- One sliding piece that turns a crank's motion into the wriggling of four toy legs.
- Datum: x from the toy's middle, y forward, z above the ground.
- Crank eccentric: 4.0 mm, throw 0.7, turning about y = -19.46, z = 15.28, at x = 12.3 to 15.4; 272 rpm. It arrives from above at assembly.
- Leg pins, 2.8 mm: (20.0, 12.9), (11.7, 2.7), (19.4, -6.0), (14.0, -13.2).
- Leg hubs to pass, 4.3 mm: (13.4, 12.9), (18.3, 2.7), (12.8, -5.2), (20.6, -13.2).
- Fixed bosses to slide along, 3.6 mm: (13.5, 18.7), (9.6, -9.3).
- Height free over the legs: 7.8 to 10.6. Rail under the crank, top at 8.0; ledge at x = 15.6 to 17.4, y = -23.9 to -20.3, underside at 9.6.
- Gearbox round the crank: side walls at x = 10.4 and 17.4. The crank's gear, at x = 10.9 to 12.3, comes down to z = 9.8. The bar also fills the slit under the gearbox's front, to keep the fan's air out.
- The toy's shell has its waist beside the third leg's pin: keep within x = 20.0 there.
- A stalled drive pushes with 31 N at mid stroke.
- 100,000 a year.

Everything here slides, on plastic and without upkeep, so I take acetal and mould it flat. The plate is 2.4 mm thick, from z = 8.0 to 10.4, and thins to 1.4 mm at its nose, under the ledge and under the crank's gear.

An upright fork takes the eccentric. Its gap is 4.1 mm wide and deep enough for the crank's rise and fall, so only the fore-and-aft part reaches the bar. The mouth flares, so the eccentric finds it from above. At 31 N, 2.6 mm above its weakest section in the rounded root, a prong about 2.4 x 2.75 mm there sees some 31 MPa. Toward the ends of the stroke a stalled crank pushes harder: 62 N at 60° from mid stroke, which makes some 54 MPa, while acetal yields at about 65. Past that the bar has only 0.1 mm left to go, and how much of it the prong and the legs take up by bending is still open; a trial with a blocked bar must show that the prong survives. The push acts high above the plate and tries to tip it; the rail below and the ledge above the fork's wing resist that.

Four cross slots, 2.9 mm wide, take the leg pins, with 0.5 mm lead-ins underneath. Three are open at the plate's edge. Long holes round hubs and bosses allow a stroke of 1.4 mm and guide the bar.

The model, in CadQuery:

```python
"""Right link bar. Slides along y between the legs' hubs. A slot with a lead-in takes each leg's pin. The fork rides on the crank's eccentric, and is guided at its own foot:
by the chassis's rail below, and by a ledge of the gear cover above its wing."""

import cadquery as cq
from math import cos, radians, sin

FINE_DRAFT = 0.55
PIVOTS, TAIL_L = [(13.4, 12.9), (18.3, 2.7), (12.8, -5.2), (20.6, -13.2)], 6.6
TAILS = [(TAIL_L, 0), (-TAIL_L, 0), (TAIL_L, -0.8), (-TAIL_L, 0)]  # drive pins on alternate sides, so that neighbours swing against each other
ARM_TOP = 7.8
NECK_D = 4.3
TAIL_PIN_D = 2.8
PLAY, LINK_PLAY = 0.2, 0.1  # running clearance of moulded pieces; and of pivots, drive pins and fork, whose ground cores hold 0.03
BAR_Z = ARM_TOP + PLAY
BAR_T = 2.4
BAR_THIN = 1.4
SLOT_LEAD = 0.5
GUIDES = [(13.5, 18.7), (9.6, -9.3)]  # the fixed bosses, along which the bar slides
THROW, ECCENTRIC_D = 0.7, 4.0
FORK_X, FORK_T, PRONG = 12.6, 2.8, 2.3
WAIST_X, WAIST_BEVEL = 20.0, 0.5  # the prongs of the third leg's slot end short of the shell's waist, and are bevelled under its arch
AXLE_Y = -27.5
TYRE_D = 18.0
AXLE_Z = TYRE_D / 2
MODULE = 0.3
WHEEL_TEETH = 34
CRANK_REACH = MODULE * WHEEL_TEETH
CRANK_ANGLE = 38
CASE_X = 9.3
CASE_WALL = 1.1
COVER_X = 17.4
BOSS_D = 3.6


def polar(r, angle, about=(0, 0)):
    return about[0] + r * cos(radians(angle)), about[1] + r * sin(radians(angle))


CRANK = polar(CRANK_REACH, CRANK_ANGLE)
CRANK_Y, CRANK_Z = AXLE_Y + CRANK[0], AXLE_Z + CRANK[1]


def rounded_outline(corners):
    """A sketch through corners (x, y, radius)."""
    points = [c[:2] for c in corners]
    sketch = cq.Sketch().polygon(points + points[:1])
    for x, y, radius in corners:
        if radius:
            sketch = sketch.reset().vertices(cq.selectors.NearestToPointSelector((x, y, 0))).fillet(radius)
    return sketch.reset()


pins = [(x + dx, y + dy) for (x, y), (dx, dy) in zip(PIVOTS, TAILS)]
half, stroke = (ECCENTRIC_D + LINK_PLAY) / 2, 2 * THROW + 0.6
heel, inner, outer = CRANK_Y - half - PRONG, CASE_X + CASE_WALL + PLAY, COVER_X - PLAY
plate = rounded_outline([(10.5, 22.6, 2), (16.6, 22.6, 2), (16.6, 17.8, 1), (18.2, 16.1, 1), (21, 16.1, 0.4), (21, 9.7, 0.4), (19, 9.2, 1), (17, 6.5, 1), (17, -0.5, 0), (18.6, -2.7, 1), (WAIST_X, -2.9, 0.4),
                         (WAIST_X, -9.1, 0.4), (18.4, -10, 1), (18.4, -14, 0), (outer, -14.8, 0), (outer, heel, 0.5), (FORK_X, heel, 0), (FORK_X, -17.4, 0), (inner, -17.4, 0.5), (inner, -8, 0),
                         (14, -5, 0), (12.6, -0.6, 1), (10.3, -0.4, 0.4), (10.3, 5.8, 0.4), (12.6, 6.2, 1), (14.6, 10, 0), (14.6, 14, 0), (10.5, 16.6, 0)])
part = cq.Workplane("XY", origin=(0, 0, BAR_Z)).placeSketch(plate).extrude(BAR_T)

# the nose, the wing and the shutter under the crank gear are thin
thinning = (
    cq.Workplane("XY", origin=(0, 0, BAR_Z + BAR_THIN))
    .polyline([(5, 14), (15, 14), (15, 17), (25, 17), (25, 25), (5, 25)]).close()
    .polyline([(5, -25), (25, -25), (25, -19), (FORK_X + FORK_T, -19), (FORK_X + FORK_T, -24.5), (FORK_X, -24.5), (FORK_X, -15.6), (5, -15.6)]).close()
    .extrude(BAR_T)
)
bevel = (
    cq.Workplane("XZ", origin=(WAIST_X, pins[2][1], BAR_Z + BAR_T))
    .polyline([(-WAIST_BEVEL, 0), (WAIST_BEVEL, -2 * WAIST_BEVEL), (WAIST_BEVEL, 0)]).close()
    .extrude(4, both=True)
)
part = part.cut(thinning).cut(bevel)

fork = (
    cq.Workplane("XY", origin=(FORK_X + FORK_T / 2, CRANK_Y, BAR_Z + BAR_T))
    .rect(FORK_T, 2 * (half + PRONG))
    .extrude(CRANK_Z + THROW + 1.5 - BAR_Z - BAR_T, taper=FINE_DRAFT)
)
gap = (
    cq.Workplane("YZ", origin=(FORK_X - 1, CRANK_Y, CRANK_Z - THROW - half - 0.3))
    .polyline([(-half + 0.022, 0), (half - 0.022, 0), (half + 0.018, 4.2), (half + 0.6, 5.4), (-half - 0.6, 5.4), (-half - 0.018, 4.2)]).close()
    .extrude(FORK_T + 2)
    .faces("<Z").edges("|X").fillet(1.8)
)
part = part.union(fork).cut(gap)

for points, width in ((GUIDES, BOSS_D + 0.3), (PIVOTS, NECK_D + 0.6)):
    part = part.cut(cq.Workplane("XY", origin=(0, 0, BAR_Z)).pushPoints(points).slot2D(stroke + width, width, 90).extrude(BAR_T))

for (x, y), (tail, _), length in zip(pins, TAILS, (2.5, 2.5, 2.5, 0.1)):
    middle = x + (length / 2 - 0.25) * tail / TAIL_L
    width = TAIL_PIN_D + LINK_PLAY
    flared = width + 2 * SLOT_LEAD
    lead = cq.Workplane("XY", origin=(middle, y, BAR_Z)).slot2D(length + 0.2 + flared, flared).extrude(SLOT_LEAD, taper=45)
    slot = cq.Workplane("XY", origin=(middle, y, BAR_Z + SLOT_LEAD)).slot2D(length + 0.2 + width, width).extrude(BAR_T - SLOT_LEAD)
    part = part.cut(lead).cut(slot)

result = part
```
